- The lower lid of a steering servo for a model car. It also lets the lead out and takes heat from the control board.
- Depths run down from its joint face, a 20 x 11.3 mm outline. Lengths run from the middle, positive toward the output end.
- A Ø8 motor at -5.275 hangs down to 4.5, its solder tags to 4.9.
- The frame's opening above is 18.7 mm long and 10 mm wide, its corners cut off by 3 at 45 degrees and rounded by 1.6. A board lies in it, its underside 0.6 above the joint. Only a heat pad, 3.4 thick when squeezed, may touch it.
- The flat lead, 2.7 x 0.9, comes down at 3.6 in a soft, round-ended sleeve of 3.94 x 2.14, centred at 3.7. The sleeve's flange, 5.5 x 3.7 and 1.4 thick, lies on the floor inside and takes a pull on the lead. The lead turns toward the output end and runs out at a depth of 4.8 to 5.7.
- The car's pocket leaves 7.5 of depth.
- Four M1.2 screws, heads 1.8 x 0.7, enter from below at ±8.6, ±4.25. Their heads seat at 2.4 and may not protrude.
- Dry, dusty use; 5,000 needed yearly.

The motor needs depth at one end and the lead needs space beneath the other, so the underside is stepped. It is 6 mm deep under the motor and 3.4 mm at the output end. The lead then runs out below the shallow floor without adding height.

The cover is milled from 6061-T6, which takes heat from the board and needs no mould. The floors are 0.6 mm thick. The side walls are 1.1 mm and the end walls 0.65.

Two lips, 12.6 mm long and 0.5 high, enter the frame with 0.04 mm of play a side and stop 0.1 mm short of the board. The slot for the lead's sleeve is 3.9 x 2.1 mm, with a 0.3 mm lead-in on the inside.

The screw heads sink into 2 mm counterbores. Between these and the inner room only 0.30 mm of wall remains, which is a weak spot.

The room's plain outline would clear the motor by only 0.05 mm at the cut corners and 0.075 at the end wall. The cover can shift by 0.075 mm lengthwise on its screws and 0.04 across on its lips, together 0.085, so it could press on the motor. The room is therefore bored out to Ø8.2 round the motor's axis, from the joint face to the deep floor. That gives 0.1 mm all round, and leaves 0.30 mm of wall at the counterbores and 0.625 at the end.

CAD program (CadQuery, mm):

```python
"""Bottom cover. Here z runs up from the underside of the deep end; the joint face, from which depths run down, is at z = 6 (LOW_SEAM)."""

import math
import cadquery as cq

CASE_L = 20
CASE_W = 11.3
CORNER_R = 0.5
STEP_Z = 2.6
LOW_SEAM = 6
STEP_X = 2.3
SUMP = [(-CASE_L / 2, CASE_W / 2, CORNER_R), (0, CASE_W / 2, 2.5), (STEP_X, 2.9, 2.5)]  # the deep end, with its cut corners
SOLE = [(-9.9, 5.55, 0.5), (-0.3, 5.2, 2.5), (2, 2.4, 2.5)]  # inner edge of its chamfer
SLOT_X, SLOT_L, SLOT_W = 3.7, 3.9, 2.1  # the lead's slot, in the floor of the shallow end beside the step
WALL, FLOOR, POCKET_R = 0.65, 0.6, 1.6
ROOM_CUT, BASIN_CUT, BASIN_W = 3, 2.9, 9.1  # corners left standing for the screws, and the bottom cover's room
BASIN_Z = STEP_Z + FLOOR
MOTOR_X, MOTOR_ROOM_D = -5.275, 8.2  # the room is bored out round the 8 mm motor, as the cover can shift on its screws and lips
LIP_H, LIP_L, LIP_PLAY = 0.5, 12.6, 0.04  # register of the bottom cover, play a side
LEAD_IN = 0.3
SCREW_X, SCREW_Y, SCREW_SEAT = 8.6, 4.25, 3.6
SCREW_CLEAR, SCREW_CBORE = 1.35, 2
SCREWS = [(sx * SCREW_X, sy * SCREW_Y) for sx in (-1, 1) for sy in (-1, 1)]


def level(z):
    return cq.Workplane("XY", origin=(0, 0, z))


def both_sides(half):
    return [(x, -y, r) for x, y, r in half] + half[::-1]


def symmetric(half):
    """An outline from its corners (x, y, radius) on the +y side, left to right."""
    corners = both_sides(half)
    outline = cq.Wire.makePolygon([cq.Vector(x, y, 0) for x, y, _ in corners], close=True)
    for x, y, r in corners:
        corner = cq.selectors.NearestToPointSelector((x, y, 0)).filter(outline.Vertices())
        outline = outline.fillet2D(r, corner)
    return outline


def prism(outline, z, height):
    """An outline extruded upwards from level z."""
    return cq.Workplane(outline).toPending().extrude(height).translate((0, 0, z))


def case_outline():
    return symmetric([(-CASE_L / 2, CASE_W / 2, CORNER_R), (CASE_L / 2, CASE_W / 2, CORNER_R)])


def octagon(width, cut, inset=0.0):
    """A room between the end walls, with its corners cut off at 45 degrees."""
    x, y, r = CASE_L / 2 - WALL - inset, width / 2 - inset, POCKET_R - inset
    cut -= inset * (2 - math.sqrt(2))
    return [(-x, y - cut, r), (cut - x, y, r), (x - cut, y, r), (x, y - cut, r)]


def room_outline(inset=0.0):
    return symmetric(octagon(CASE_W - 2 * WALL, ROOM_CUT, inset))


def basin_outline():
    return symmetric(octagon(BASIN_W, BASIN_CUT))


def well_outline():
    """The room in the deep end."""
    return symmetric(octagon(BASIN_W, BASIN_CUT)[:2] + [(-0.3, BASIN_W / 2, POCKET_R), (STEP_X - WALL, 2.3, POCKET_R)])


# the deep end, chamfered at 45 degrees round its sole
sole = symmetric(SOLE)
sole_top = sole.offset2D(STEP_Z, "intersection")[0].moved(cq.Location((0, 0, STEP_Z)))
sump = prism(symmetric(SUMP), 0, STEP_Z).intersect(cq.Workplane(obj=cq.Solid.makeLoft([sole, sole_top])))

lip = prism(room_outline(LIP_PLAY), LOW_SEAM, LIP_H).intersect(
    level(LOW_SEAM).box(LIP_L, CASE_W, LIP_H, centered=(True, True, False))
)

# the lead's slot, and its lead-in
slot = level(STEP_Z).center(SLOT_X, 0).slot2D(SLOT_L, SLOT_W, 90).extrude(FLOOR)
slot_lead_in = (
    level(BASIN_Z - LEAD_IN)
    .center(SLOT_X, 0)
    .slot2D(SLOT_L, SLOT_W, 90)
    .workplane(offset=LEAD_IN)
    .slot2D(SLOT_L + 2 * LEAD_IN, SLOT_W + 2 * LEAD_IN, 90)
    .loft()
)

cover = (
    sump
    .union(prism(case_outline(), STEP_Z, LOW_SEAM - STEP_Z))
    .union(lip)
    .cut(prism(basin_outline(), BASIN_Z, LOW_SEAM))
    .cut(prism(well_outline(), FLOOR, STEP_Z))
    .cut(level(FLOOR).center(MOTOR_X, 0).circle(MOTOR_ROOM_D / 2).extrude(LOW_SEAM))
    .cut(slot)
    .cut(slot_lead_in)
    .cut(level(0).pushPoints(SCREWS).circle(SCREW_CLEAR / 2).extrude(LOW_SEAM))
    .cut(level(0).pushPoints(SCREWS).circle(SCREW_CBORE / 2).extrude(SCREW_SEAT))
)

result = cover
```
